The left end of a scanner's bridge rides on this carriage, 40 a year, carrying about 120 N. From the beam's top, on the carriage's centre, a 25 mm shaft runs front to back at 32 mm height in two 35 × 40 mm ball bushings that need grease, and a ball nut (28 mm body, four M5 screws on a 38 mm circle) sits at 69 mm; two 20 mm bridge shafts enter from the right at 104 and 198 mm, with a 22 × 6 mm floating screw bearing at 151 mm. The bridge's rear member butts on the right face, 20 mm from centre, with M6 threads 28 mm behind centre at 113 and 189 mm, and its front member, 10 mm thick, centred 27 mm in front and reaching from 123 to 213 mm, must come out alone by lifting and drawing left; a guard leaves room only above 10 mm and up to 21 mm to the right.

Two sets of seats at right angles decide how true the bridge sits, so I cut them in one block of 6061-T6, 40 × 90 × 203 mm, starting 12 mm above the beam. The bridge's seats and the groove are milled in the first set-up, the bushing and nut seats in a later one.

Two 40 mm bushings in 90 mm leave a 10 mm chamber between them, and an M5 grease nipple on the outer face feeds it. At 40 mm width the bushing seat keeps 2.5 mm of wall each side.

The front member gets no screw here. It stands in a groove 10.2 mm wide and 5 mm deep that runs out at the top, so it lifts free. The rear member is pulled up by two M6 screws in counterbored holes from the left. Set screws reach the bridge shafts through deep holes from the front. Seats are masked for anodising.

The model, in CadQuery:

```python
"""Left carriage."""

import math

import cadquery as cq

SIDES = (-1, 1)

PITCH = {3: 0.5, 4: 0.7, 5: 0.8, 6: 1, 8: 1.25}
TAP_DRILL = {3: 2.5, 4: 3.3, 5: 4.2, 6: 5, 8: 6.8}
SINK = 7
NUT = 28
FLOATING = (10, 22, 6)
X_SHAFT = 20
Y_BUSH = (35, 40)
SHAFT_Z = 32
SCREW_Z = 69
CARRIAGE, CARRIAGE_TOP = (40, 90, 203), 215
CX, CY = CARRIAGE[0] / 2, CARRIAGE[1] / 2
X_SCREW_Z, X_SHAFT_Z = 151, (104, 198)
FRONT_MEMBER_SIZE, FRONT_MEMBER_AT = (10, 90), (-27, 168)  # (y, z)
GROOVE = 5  # in the left carriage: the front member lifts out of it and is drawn off to the left
REAR_MEMBER_Y = 28

# The carriage's faces, with the normals outward
FRONT = cq.Workplane("XZ", origin=(0, -CY, 0))  # points are (x, z)
BACK = cq.Workplane("ZX", origin=(0, CY, 0))  # points are (z, x)
RIGHT = cq.Workplane("YZ", origin=(CX, 0, 0))  # points are (y, z)
LEFT = cq.Workplane("ZY", origin=(-CX, 0, 0))  # points are (z, y)

NUT_BOLT = 19 * math.cos(math.radians(45))
NUT_BOLTS = [(SCREW_Z + s * NUT_BOLT, t * NUT_BOLT) for s in SIDES for t in SIDES]
X_GRUBS = [(0, z) for z in X_SHAFT_Z]
REAR_MEMBER_PINS = [(X_SCREW_Z + s * 38, REAR_MEMBER_Y) for s in SIDES]


def tap(body, face, points, d, depth):
    """Cuts tapped holes into the piece; a thread's drill goes three pitches deeper."""
    body = body.copyWorkplane(face).pushPoints(points).hole(d, depth)
    return body.copyWorkplane(face).pushPoints(points).hole(TAP_DRILL[d], depth + 3 * PITCH[d])


carriage = cq.Workplane("XY", origin=(0, 0, CARRIAGE_TOP - CARRIAGE[2] / 2)).box(*CARRIAGE)

# Y bush and Y nut
carriage = (
    carriage.copyWorkplane(BACK)
    .pushPoints([(SHAFT_Z, 0)]).hole(Y_BUSH[0])
    .copyWorkplane(BACK)
    .pushPoints([(SCREW_Z, 0)]).hole(NUT)
)
carriage = tap(carriage, BACK, NUT_BOLTS, 5, 12)

# X shafts and their grub screws
carriage = (
    carriage.copyWorkplane(RIGHT)
    .pushPoints([(0, z) for z in X_SHAFT_Z]).hole(X_SHAFT)
    .copyWorkplane(FRONT)
    .pushPoints(X_GRUBS).hole(6, 24)
)
carriage = tap(carriage, FRONT, X_GRUBS, 5, 37)

# X screw with its floating bearing, and the rear member's bolts
carriage = (
    carriage.copyWorkplane(RIGHT)
    .pushPoints([(0, X_SCREW_Z)]).cboreHole(10, FLOATING[1], 14)
    .copyWorkplane(LEFT)
    .pushPoints(REAR_MEMBER_PINS).cboreHole(6.6, 11, SINK)
)

# Grease nipple and the small tapped holes
carriage = tap(carriage, LEFT, [(50, 0)], 5, 16)
carriage = tap(carriage, FRONT, [(11, 85)], 4, 8)
carriage = tap(carriage, LEFT, [(138, 0)], 4, 8)

# Groove, as seen from the right; it runs out at the carriage's top
groove_width = FRONT_MEMBER_SIZE[0] + 0.2
carriage = (
    carriage.copyWorkplane(RIGHT)
    .pushPoints([(FRONT_MEMBER_AT[0], FRONT_MEMBER_AT[1] + 5)])
    .slot2D(FRONT_MEMBER_SIZE[1] + 10 + groove_width, groove_width, 90)
    .cutBlind(-GROOVE)
)

result = carriage
```
